When the fuse carrier of a 690 V switch is open or taken off, its three lower contacts need a guard against the standard test finger. Measured down from the fuses' middle and back from the base's front rim, each contact's jaws begin 28.75 mm down and 7 mm back and are 11.3 mm wide at their tips, and a 6 mm thick fuse blade that ends 39.25 mm down swings into them from the front; the fuse's end plates swing down to 27.3 mm and the screw heads at their corners to 29.5 mm; the poles are 33 mm apart, with upright walls of the base, up to 2.5 mm thick, midway between them. The guard is pushed in from the front between notched side walls 100.8 mm apart and leaves the space from 43 to 47.5 mm on each side free below 42 mm, where the carrier's hinge cheeks lift off; 30,000 are needed a year, for air of -25 to 55 °C. Each notch is open to the front, ends 22.85 mm back and reaches from 37.25 to 49.75 mm down; from 4.75 to 11.6 mm back its upper edge steps up by 0.8 mm behind a springy lip, then it drops to 37.95 mm down at 12.7 mm back and slopes from 18 mm back to 39 mm down at the notch's end.

The guard is a thin shelf over the jaws with a front wall, moulded in flame-retardant PA6-GF30 because it stands close to live copper and is needed 30,000 times a year. Two mould halves are enough.

The shelf is 1.2 mm thick. At each pole a shield 15 mm wide stands out from it toward the fuse and puts 1 mm of plastic in front of the jaws' edges, 0.25 mm clear of them. The shields are open to the rear, so the guard slides on over the jaws, and slots 2.6 mm wide let it pass the base's walls.

The blade's way through the shields is 6.6 mm wide, and the front wall's slots are flared to lead it in. A round 12 mm finger enters those by less than 2 mm, and the jaws lie 7 mm back. The jointed test finger can still reach their edges from the fuse bay, which misses part of the demand: its tip, about 4 mm thick, enters the 6.6 mm slots, and the edges lie only 1.25 mm behind the shields' face. The fuse's end plates pass 0.2 mm over the shields, so these can't stand out further. A sprung shutter that the blade pushes back between the jaws doesn't fit. To leave no gap over 2 mm once the blade is out, it has to begin 4.3 mm back, 2 mm behind the front wall, and reach 20.5 mm back, even if the slot is shortened to end at 22.5 mm, close behind the blade. That makes it 16.2 mm long. The closed blade reaches 22 mm back and the heads of the contact's rivets stand at 37.7 mm, which leaves 15.7 mm for the shutter and nothing for its spring. The spring would also have to withstand the 10 N with which the test finger is pressed. Lips moulded on the slot's sides would creep while the blade holds them apart for years, and stay open. Jaws set deeper would grip less of the blade, and the brief fixes where they begin.

So no cure has been found within the brief, and the guard misses this demand: with the carrier open or off, the test finger touches live copper. Before the guard is made, the lead engineer has to choose. Either the base and its contacts are redrawn with more depth behind the blades, for shutters and strong springs, or the demand itself is changed to accept open slots, which stop a round 12 mm finger but not the jointed one, and only skilled people may open the switch. The model below has the open slots.

Below 41.8 mm the front wall narrows to 84.6 mm, which lets the hinge cheeks past. Tabs at the sides snap into the notches.

The model, in build123d:

```python
"""Lower cover, drawn upside down: z runs down from the fuses' middle, y back from the base's front rim, x across from the middle.

What depends on upper being true belongs to the switch's upper cover and is not drawn here.
"""

from build123d import *

DRAFT, WALL, PLAY = 0.6, 2, 0.25
SHUT_OFF = 3  # the lean of faces where the halves of a mould close on each other
POLE_PITCH = 33
POLES = (-POLE_PITCH, 0, POLE_PITCH)
PARTITION = POLE_PITCH / 2
SIDE = 52.9
SIDE_IN = 50.4
TAB_END = 49.5
COVER_TAB = ((0, TAB_END), (0, 37.5), (5, 37.5), (5, 36.7), (11.5, 36.7), (12.6, 38.2), (18, 38.2), (22.6, 39.2), (22.6, TAB_END))
BLADE_Y = 22
FUSE_FRONT = BLADE_Y - 33
LUG_Y = BLADE_Y - 35
COVER_START, COVER_WALL, COVER_END = 29.7, 1.2, 56
SHIELD_START, SHIELD_HALF, SHIELD_Y = 27.5, 7.5, (6.4, 38.5)
BLADE_SLOT = (6.6, 43)
CHAMBER_HALF, CHAMBER_Y, CHAMBER_FLOOR, CHAMBER_END = 8.4, (-9.5, 6), 32, 52
SPLITTERS, SPLITTER_WIDE, SPLITTER_START, SPLITTER_THICK = tuple(-5.5 + 2.9 * k for k in range(4)), 13.6, 35, 1
JAW_GAP = 57.5
JAW_START, JAW_END = JAW_GAP / 2, BLADE_Y + 4
STRAP_Y = 41
CHEEK_X = (43, 47.5)
DECK_Y = (LUG_Y + 0.2, FUSE_FRONT - 0.2)
LOCK_X = 22.5
LOCK_Z = 49.3
LOCK_D = 4
BIT_Y = (CHAMBER_Y[1], CHAMBER_Y[1] + 3)
BIT_SIZE = (2, 7.4)
CUT = Mode.SUBTRACT
PLANES = {"x": Plane.YZ, "y": Plane.XZ, "z": Plane.XY}


def about(half, middle=0):
    return middle - half, middle + half


def span(u, v, mode=Mode.ADD):
    """A rectangle between two pairs of sizes."""
    with Locations((sum(u) / 2, sum(v) / 2)):
        Rectangle(abs(u[1] - u[0]), abs(v[1] - v[0]), mode=mode)


def outline(*corners, mode=Mode.ADD):
    add(Face(Wire.make_polygon(corners)), mode=mode)


def pull(sketch, axis, start, end, mode=Mode.ADD, draft=DRAFT):
    """Extrudes a sketch of the other two coordinates along an axis; it narrows from start to end by the draft."""
    solid = Part([Solid.extrude_taper(face, (0, 0, abs(end - start)), draft) if draft else Solid.extrude(face, (0, 0, abs(end - start)))
                  for face in sketch.sketch_local.faces()])
    way = -1 if axis == "y" else 1
    if way * (end - start) < 0:
        solid = solid.mirror(Plane.XY)
    return add(PLANES[axis].offset(way * start) * solid, mode=mode)


def block(x, y, z, axis, mode=Mode.ADD, draft=DRAFT):
    """A drafted box: along the axis it narrows from the first size of that pair to the second."""
    u, v, along = {"x": (y, z, x), "y": (x, z, y), "z": (x, y, z)}[axis]
    with BuildSketch() as foot:
        span(u, v)
    return pull(foot, axis, *along, mode, draft)


def jaw_channels():
    """The hollows of a cover's shields; they are open to the rear, so that the cover slides on over the jaws."""
    with BuildPart() as channels:
        for x in POLES:
            block(about(SHIELD_HALF - COVER_WALL, x), (SHIELD_Y[0], STRAP_Y), (CHAMBER_FLOOR, JAW_START - PLAY), "z", draft=SHUT_OFF)
    return channels.part


def blade_slots(upper):
    """Narrow enough to stop a round 12 mm finger, though not the test finger's thinner tip, and flared at the cover's front to lead the blades in."""
    half, (front, floor) = BLADE_SLOT[0] / 2, (CHAMBER_Y[0], CHAMBER_FLOOR) if upper else (0, COVER_START + COVER_WALL)
    flank = [(half + 1.5, -1.5), (half + 0.7, 1), (half + 0.7, 3)]
    with BuildPart() as slots:
        for x in POLES:
            block(about(half, x), (front, JAW_END), (SHIELD_START, floor), "z")
            with BuildSketch() as mouth:
                with Locations((x, front)):
                    outline(*flank, (0, 10), *[(-u, v) for u, v in flank[::-1]])
            pull(mouth, "z", SHIELD_START, BLADE_SLOT[1], draft=SHUT_OFF)
    return slots.part


upper = False
staked = True

root = COVER_START + COVER_WALL
flange = TAB_END - (3.5 if upper else 7.7)  # the hinge cheeks lift off past the lower one
with BuildPart() as cover:
    block(about(SIDE_IN - 0.7), (-0.2, SHIELD_Y[1]), (COVER_START, root), "z", draft=0)
    block(about(CHEEK_X[0] - 0.7), (-0.2, WALL + 0.3), (root, COVER_END), "z")
    block(about(SIDE_IN - 0.7), (-0.2, WALL + 0.3), (root, flange), "z")
    with BuildSketch() as tab:
        outline(*COVER_TAB)
    for side in (-1, 1):
        with BuildPart():
            block((side * SIDE_IN, side * SIDE), (0, COVER_TAB[-1][0]), (36, TAB_END), "z")
            block((side * (SIDE_IN - 2), side * SIDE), (0, WALL + 0.2), (36, TAB_END), "z")
            pull(tab, "x", 0, side * SIDE, Mode.INTERSECT, 0)
        block(about(1.3, side * PARTITION), (WALL + 0.5, STRAP_Y), (COVER_START, root), "z", CUT, 0)
    for x in POLES:  # a shield with a ramped front stands over the edges of each pair of jaws
        with BuildPart():
            block(about(SHIELD_HALF, x), (0, SHIELD_Y[1]), (COVER_START, SHIELD_START), "z", draft=SHUT_OFF)
            split(bisect_by=Plane((0, SHIELD_Y[0], SHIELD_START), z_dir=(0, 1, 2)))
    if upper:
        for x in about(PARTITION):  # forks lap the carrier's phase ribs
            for prong in about(2.1, x):
                block(about(0.9, prong), (DECK_Y[1] + 0.4, 1), (COVER_START, COVER_END - 0.5), "z")
        for x in POLES:
            block(about(CHAMBER_HALF, x), CHAMBER_Y, (COVER_START, CHAMBER_END), "z")
            block(about(5.6, x), (CHAMBER_Y[0] + 1.8, CHAMBER_Y[1] + 1), (CHAMBER_END, CHAMBER_FLOOR), "z", CUT)
            with BuildSketch() as grooves:
                for y in SPLITTERS:
                    span(about(SPLITTER_WIDE / 2 + PLAY, x), about(SPLITTER_THICK / 2 + PLAY, y))
            pull(grooves, "z", CHAMBER_END, SPLITTER_START, CUT)
            block(about(SPLITTER_WIDE / 2 + PLAY, x), (-1, 3), (COVER_END, CHAMBER_END), "z", CUT)  # gas vent
            inner, high = (6.1, 0.8) if staked else (7.1, 1.6)  # two lips are hot-staked over the splitter plates
            for side in (-1, 1):
                block((x + side * inner, x + side * 8.1), (SPLITTERS[0] - 1, SPLITTERS[-1] + 1), (CHAMBER_END, CHAMBER_END + high), "z", draft=0)
        block((LOCK_X - 4, LOCK_X - BIT_SIZE[0] / 2 + 0.15), (1, BIT_Y[1]), (root, LOCK_Z - BIT_SIZE[0] / 2), "z")  # the lock's stop
        block((LOCK_X - 4, LOCK_X - 1.5), (1, CHAMBER_Y[1]), (root, CHAMBER_END), "z")  # its keeper
        block(about(LOCK_D / 2 + 0.4, LOCK_X), (CHAMBER_Y[0], BIT_Y[0] + 0.5), (COVER_END, LOCK_Z - BIT_SIZE[1] / 2 - 1), "z", CUT)
    add([jaw_channels(), blade_slots(upper)], mode=CUT)

result = cover.part
```
